This part carries the clear pane of a roof panel that bridges two beams over a data-centre aisle, with identical panels on both sides at a 600 mm pitch; 1,500 are needed a year. Measured from its centre, M6 screws with 18 mm washers hold it to the beams on lines at x = ±610.5 mm, into holes 50 mm apart whose starting point varies, and the beam tops end at x = ±630.5. On its upper side lies a sealing ring, 1,041 × 509 mm inside and 1,061 × 529 outside, and fourteen M4 studs stand at x = ±145 and ±435 on y = ±273, and at y = 0 and ±212 on x = ±539, holding clamping strips that reach y = ±283 and x = ±549. It bears 40 N of glazing plus 30 Pa, may sag 1 mm and rise 30 mm, must leave 60% of its plan open, and has to lift out between its neighbours.

One sheet of 1.5 mm DC01 steel does the whole job: laser-cut, folded, and powder coated after the studs are welded on. It is 1,247 × 599.5 mm; the missing 0.5 mm takes coat and bend scatter. The window, 1,038 × 506 mm, stops 1.5 mm inside the seal and leaves 70% of the plan open.

The strips beside it are only 46.75 mm wide, so both long edges fold up 25 mm, with 10 mm lips turned inward. That gives about 19,000 mm⁴ for the pair and a sag of 0.6 mm under 95 N, own weight included. The lips stay 16.75 mm from the stud centres, which leaves room for the weld gun. The walls are plain, so the panel lifts straight out.

Each end has five 64 mm and four 38 mm slots, 8 mm wide. The 12 mm webs can hide at most two successive beam holes. Each stud weld leaves a sink 0.15 mm deep in the lower face.

The part in FreeCAD (millimetres):

```python
"""Frame. Aisle face on z = 0, flanges toward +z."""

import FreeCAD as App
import Part
from FreeCAD import Vector

SHEET = 1.5  # thickness of the steel
CORNER_R = 2  # cut corners that hands meet
RACK_PITCH = 600
BAY_PLAY = 0.5  # room for the coat and the bends' scatter
ROOF_L, ROOF_W = 1247, RACK_PITCH - BAY_PLAY
ROOF_H = 25
LIP = 10
WINDOW_L, WINDOW_W, WINDOW_R = 1038, 506, 25
SLOT_W = 8  # for the M6 fixing screws
SLOT_LONG, SLOT_SHORT, SLOT_WEB = 64, 38, 12
LONG_SLOTS = 5
SLOT_INSET = 13
WELD_MARK_D, WELD_MARK_H = 6, 0.15  # the sink that each stud's weld leaves in the face
STUD_OFFSET = 20  # outside the window's edge
SIDE_STUDS, SIDE_PITCH = 4, 290
END_STUDS, END_PITCH = 3, 212
SLOT_PITCH = SLOT_LONG + SLOT_SHORT + 2 * SLOT_WEB

X_AXIS = Vector(1, 0, 0)
Z_AXIS = Vector(0, 0, 1)


def centred_box(length, width, height, z=0):
    return Part.makeBox(length, width, height, Vector(-length / 2, -width / 2, z))


def edges_along(shape, axis):
    return [
        e
        for e in shape.Edges
        if isinstance(e.Curve, Part.Line)
        and abs(e.tangentAt(e.FirstParameter).dot(axis)) > 0.999
    ]


def grid(x_pitch, y_pitch, x_count, y_count):
    return [
        Vector((i - (x_count - 1) / 2) * x_pitch, (j - (y_count - 1) / 2) * y_pitch, 0)
        for i in range(x_count)
        for j in range(y_count)
    ]


def make_slot(length, centre):
    """Slot along Y, length over its round ends."""
    r = SLOT_W / 2
    y = length / 2 - r
    a, b = centre + Vector(r, -y, 0), centre + Vector(r, y, 0)
    c, d = centre + Vector(-r, y, 0), centre + Vector(-r, -y, 0)
    top = centre + Vector(0, length / 2, 0)
    bottom = centre - Vector(0, length / 2, 0)
    outline = Part.Wire(
        [
            Part.LineSegment(a, b).toShape(),
            Part.Arc(b, top, c).toShape(),
            Part.LineSegment(c, d).toShape(),
            Part.Arc(d, bottom, a).toShape(),
        ]
    )
    return Part.Face(outline).extrude(Vector(0, 0, SHEET))


# folded sheet: a tube with rounded bends, opened between the lips
outer = centred_box(ROOF_L, ROOF_W, ROOF_H)
outer = outer.makeFillet(2 * SHEET, edges_along(outer, X_AXIS))
inner = centred_box(ROOF_L, ROOF_W - 2 * SHEET, ROOF_H - 2 * SHEET, SHEET)
inner = inner.makeFillet(SHEET, edges_along(inner, X_AXIS))
opening = centred_box(ROOF_L, ROOF_W - 2 * LIP, ROOF_H, ROOF_H / 2)
frame = outer.cut(inner).cut(opening)
lip_corners = [
    e for e in edges_along(frame, Z_AXIS) if e.CenterOfMass.z > ROOF_H - SHEET
]
frame = frame.makeFillet(CORNER_R, lip_corners)

window = centred_box(WINDOW_L, WINDOW_W, SHEET)
window = window.makeFillet(WINDOW_R, edges_along(window, Z_AXIS))
frame = frame.cut(window)

for count, length in ((LONG_SLOTS, SLOT_LONG), (LONG_SLOTS - 1, SLOT_SHORT)):
    slots = [
        make_slot(length, p)
        for p in grid(ROOF_L - 2 * SLOT_INSET, SLOT_PITCH, 2, count)
    ]
    frame = frame.cut(slots)

studs = grid(SIDE_PITCH, WINDOW_W + 2 * STUD_OFFSET, SIDE_STUDS, 2)
studs += grid(WINDOW_L + 2 * STUD_OFFSET, END_PITCH, 2, END_STUDS)
weld_marks = [
    Part.makeCone(WELD_MARK_D / 2, WELD_MARK_D / 4, WELD_MARK_H, p) for p in studs
]

result = frame.cut(weld_marks)
Part.show(result)
```
